- Ring that holds cement paste while a plunger or needle is dropped into it.
- To ISO 9597: 40 ± 0.2 mm high, with a conical bore 65 mm across at one end and 75 mm at the other.
- Stands loose on an oiled, flat glass plate, 95 mm across. It is used wide end down, then turned over with the paste in it, so either end must seal against the glass.
- The paste is struck off level with the upper rim.
- Keep a few millimetres of glass showing all round.
- Wet, alkaline cement; scraped and washed after each test.
- 2,000 a year.

Cement is scraped out of this ring every day, so it is solid 304 stainless with no coating to wear through. It is turned from thick tube and polished.

The wall is 4.5 mm measured across, and the outside follows the cone of the bore. That makes the foot 84 mm, leaving 5.5 mm of glass all round, and the narrow end 74 mm.

There is no gasket: flat metal on oiled glass does the sealing, at both ends. Both rims are therefore faced parallel. Their inner edges are broken by only 0.2 mm, which leaves little gap for paste to creep into and a clean edge to strike off against. The outer edges, which hands hold, get 0.5 mm. About 3.8 mm of flat rim remains at each end.

The part in CadQuery (millimetres):

```python
"""Mould."""

import math

import cadquery as cq

CHAMFER, EDGE = 0.5, 0.2
MOULD_TOP_D, MOULD_BOTTOM_D, MOULD_H, MOULD_WALL = 65, 75, 40, 4.5

top, bottom = MOULD_TOP_D / 2, MOULD_BOTTOM_D / 2

# unit vector up the sloping wall
slant = math.hypot(top - bottom, MOULD_H)
ux, uz = (top - bottom) / slant, MOULD_H / slant

wall = [
    (bottom + EDGE, 0),
    (bottom + MOULD_WALL - CHAMFER, 0),
    (bottom + MOULD_WALL + CHAMFER * ux, CHAMFER * uz),
    (top + MOULD_WALL - CHAMFER * ux, MOULD_H - CHAMFER * uz),
    (top + MOULD_WALL - CHAMFER, MOULD_H),
    (top + EDGE, MOULD_H),
    (top - EDGE * ux, MOULD_H - EDGE * uz),
    (bottom + EDGE * ux, EDGE * uz),
]
mould = cq.Workplane("XZ").polyline(wall).close().revolve(360, (0, 0, 0), (0, 1, 0))

result = mould
```
